The cradle is the tilting half of a phone holder: it carries the phone's foot and back.

From the hinge pin's axis (y back, z up, x right of the middle), in mm:
- Pin: 3.6 diameter to x 10.9, then 3.2.
- Phone: back at y 9.7, foot at z 6.2, on a 1 mm liner with three 2.2 headed pegs.
- Flap: its back face is 3.2 ahead of the pin. Stop it at 19.5° and 5° back from your z axis. It presses the phone at z 16.4 with up to 14 N. Round the pin it is half a barrel, open to the back, 4 in radius inside and 5.1 outside; its lower edge is straight below the pin when the flap is parallel to your z axis.
- Detent: spring from x −2.9, ring to 15.9. The cam's tail, 3 × 1.8, ends at y 10.2, z 1.5, x 7.9 to 10.9, and slides 0.34 left.
- Flap spring: 1.3 wire leg at x −7.5, z 2.6, hooked in after the pin.
- Bracket ears: 50.8 apart. Flap hubs: from x 19.5 on the right, 5.3 in radius, and from x −17.5 on the left, with an arm that carries the spring's other end under your floor, below z 3.
- A wall stops your back at y 12.9.

Springs and ring must stay on the axis until the pin is in. 50,000 yearly; two slides at most.

PC-ABS is tough enough for knocks on the phone, and one moulding can hold all these positions. The mould opens front to back; a slide from each side forms a pin bore.

The jaw is 50 mm wide, which clears the ears by 0.4 a side, and rises to 25, well above the flap's push, so the phone is pressed flat on it. Behind the liner it is 2.2 thick: 14 N × 11 mm over a section modulus of 40 mm³ is about 4 MPa.

Two knuckles, 3.4 wide, stand at x −4.6 and 17.65. The left one backs the detent spring, and the right one fills the room between ring and flap hub. Lugs on them stop the flap open; a shelf at the floor's front edge stops it shut.

Ribs with round seats hold spring, ring and coil in line for the pin. The spring's leg goes down a notch in the floor and springs sideways into a groove. A slotted keel takes the cam's tail.

The part in CadQuery (millimetres):

```python
"""Cradle. The slot's floor and the rear jaw on two knuckles; the flap closes on the shelf's edge and opens to the lugs."""

from math import cos, radians, sin, sqrt, tan
import cadquery as cq

cradle_lean, flap_lean = 5, 22
flap_closes = 2.5
flap_opens = 12
barrel_r = 5.3
leaf_back = -3.2
jaw_arch = (25, 25, 44, 4)  # stands 8.6 above the flap's push, which therefore presses the telephone flat on it
slot_floor, slot_back, slot_front, liner_t = 6.2, 9.7, 3.5, 1.0
lip_x = 17.2
shelf_z = 3.95
jaw_back, cradle_under, heel_z = 12.9, 3.1, 0.5
knuckle_r, knuckle_w, knuckle_x, lug_r, rib_w = 3.7, 3.4, (-4.6, 17.65), 5.0, 1.3
pegs, peg_d = ((-15, 12), (0, 20), (15, 12)), 2.2
pin_d = 3.6
pin_neck = 3.2
pin_play = 0.15
notch_x = 11.4
cam_r = 3.6
cam_hub = 0.5
tail_y, tail_z, tail_t, tail_w, tail_play, keel_y = 10.2, 1.5, 1.8, 3, 0.12, 8  # keys the cam to the cradle within 0.7 degrees
detent_d = 5.3
detent_x = knuckle_x[0] + knuckle_w / 2 + 0.03
coil_wire = 1.3
coil_r = 2.6
coil_pitch = 1.35
coil_x, coil_legs, coil_angles = -16.4, (10, 6.9), (90, 314)  # legs and where they leave: on the cradle, on the flap
coil_turn = 6 * 360 + coil_angles[1] - flap_lean - coil_angles[0] + cradle_lean
coil_l = coil_pitch * coil_turn / 360
leg_x, ledge_y = coil_x + coil_l, 7  # where the other leg is hooked under the cradle's floor


def rise(length, angle):
    return length * tan(radians(angle))


def polar(r, angle):
    return r * cos(radians(angle)), r * sin(radians(angle))


def outline(plane, *points):
    """A closed outline."""
    return cq.Workplane(plane).polyline(points).close()


def arch(half, height, radius, corner, bottom):
    """A jaw's outline in XZ: straight sides under an arch."""
    centre_z = height - radius
    corner_x = half - corner
    corner_h = sqrt((radius - corner) ** 2 - corner_x**2)
    k = radius / (radius - corner)
    return (
        cq.Workplane("XZ", origin=(0, jaw_parting, 0))
        .moveTo(-half, bottom)
        .lineTo(half, bottom)
        .lineTo(half, centre_z + corner_h)
        .tangentArcPoint((k * corner_x, centre_z + k * corner_h), relative=False)
        .threePointArc((0, height), (-k * corner_x, centre_z + k * corner_h))
        .tangentArcPoint((-half, centre_z + corner_h), relative=False)
        .close()
    )


def along_x(d, x0, x1):
    """A round bar or bore on the hinge's axis."""
    return cq.Workplane("YZ", origin=(x0, 0, 0)).circle(d / 2).extrude(x1 - x0)


jaw_parting = jaw_back - 0.6
lug_angle = 270 - flap_lean + flap_opens + cradle_lean
knuckle_heel = (polar(lug_r, lug_angle), polar(lug_r, lug_angle + 13), (jaw_parting, heel_z))
seats = ((coil_x + 4, coil_r + coil_wire / 2), (detent_x + 3, detent_d / 2), (notch_x + 1.5, cam_r))  # ribs that keep coil, spring and ring on the axis until the pin is in


def slot(inset):
    """The telephone's slot, or with an inset the liner's bed."""
    floor = lambda y: slot_floor - inset + rise(y - slot_back, 0.6)
    back = slot_back + inset
    return (
        cq.Workplane("YZ", origin=(-30, 0, 0))
        .polyline([(-10, floor(-10)), (back, floor(back)), (back, 30), (-10, 30)])
        .close()
        .extrude(60)
        .edges(cq.selectors.NearestToPointSelector((0, back, floor(back))))
        .fillet(0.3 + inset / 2)
    )


def leg_way(x0, x1, y1):
    """A notch from the front through the slot's floor."""
    slant = rise(y1 + 5, 0.6)
    return (
        cq.Workplane("XY", origin=(0, 0, cradle_under - 0.2))
        .polyline([(x0 - slant, -5), (x1 + slant, -5), (x1, y1), (x0, y1)])
        .close()
        .extrude(6)
    )


def web(side, x, width):
    """A drafted plate of that side's shape across the hinge."""
    half = lambda y: width / 2 + rise(y, 0.6)
    plate = outline("XY", (x - half(-5), -5), (x + half(-5), -5), (x + half(13), 13), (x - half(13), 13))
    return side.intersect(plate.extrude(10, both=True))


shut = flap_lean + flap_closes - cradle_lean
edge = lambda z: leaf_back / cos(radians(shut)) + rise(z, shut)
heel = (*knuckle_heel[1:], (jaw_parting, cradle_under + 1), (slot_front + 0.1, slot_floor - liner_t - 0.3))
side = (
    outline("YZ", (0, -3), polar(knuckle_r - 0.2, lug_angle), knuckle_heel[0], *heel, polar(knuckle_r, 109))
    .extrude(30, both=True)
    .union(along_x(2 * knuckle_r, -30, 30))
)

p = arch(*jaw_arch, bottom=cradle_under).extrude(jaw_parting - slot_front, taper=0.6)
p = p.union(arch(*jaw_arch, bottom=cradle_under).extrude(jaw_parting - jaw_back, taper=30))
p = p.cut(cq.Workplane("XY").box(60, 2 * (barrel_r + 0.3), 20).rotate((0, 0, 0), (1, 0, 0), 40))  # clears the flap's hubs
p = p.union(
    outline("YZ", (edge(shelf_z + 0.07), shelf_z + 0.07), (5, shelf_z), (5, slot_floor), (edge(slot_floor), slot_floor))
    .extrude(lip_x, both=True)
)  # the shelf
p = p.cut(slot(liner_t))

# The flap spring goes in slack; once the pin is home its leg is pushed down this notch, and springs sideways into a groove under the floor.
p = p.cut(leg_way(leg_x - 2.6, leg_x - 1, slot_back + liner_t - 0.2))
p = p.cut(leg_way(leg_x - 2, leg_x + 0.8, ledge_y))
p = p.cut(
    cq.Workplane("XZ", origin=(leg_x, 0, coil_r))
    .circle(coil_wire / 2 + 0.02)
    .extrude(coil_legs[0] + 0.3, both=True)
)

for x in knuckle_x:
    p = p.union(web(side, x, knuckle_w))

rib = outline("YZ", *heel, (knuckle_heel[1][0], shelf_z + 0.5)).extrude(30, both=True)
for x, r in seats:
    p = p.union(web(rib, x, rib_w).cut(along_x(2 * r + 0.3, x - 2, x + 2)))

tail_x = notch_x - cam_hub - tail_w / 2 - 0.2
keel = outline("YZ", (keel_y, heel_z - 2), *heel[1:3], (keel_y, cradle_under + 1)).extrude(30, both=True)
p = p.union(web(keel, tail_x + 0.4, tail_w + 4.4))  # the keel that the cam's tail slides in
p = p.cut(
    cq.Workplane("XY")
    .box(tail_w + 1, 2 * (tail_y + 0.4 - keel_y), tail_t + tail_play)
    .translate((tail_x, keel_y, tail_z))
)

for x, d in zip(knuckle_x, (pin_d, pin_neck)):
    p = p.cut(along_x(d + pin_play, x - knuckle_w, x + knuckle_w))

p = (
    p.copyWorkplane(cq.Workplane("ZX", origin=(0, jaw_back, 0)))
    .pushPoints([(z, x) for x, z in pegs])
    .cboreHole(peg_d, peg_d + 1.2, 1.1, jaw_back - slot_back)
)

result = p
```
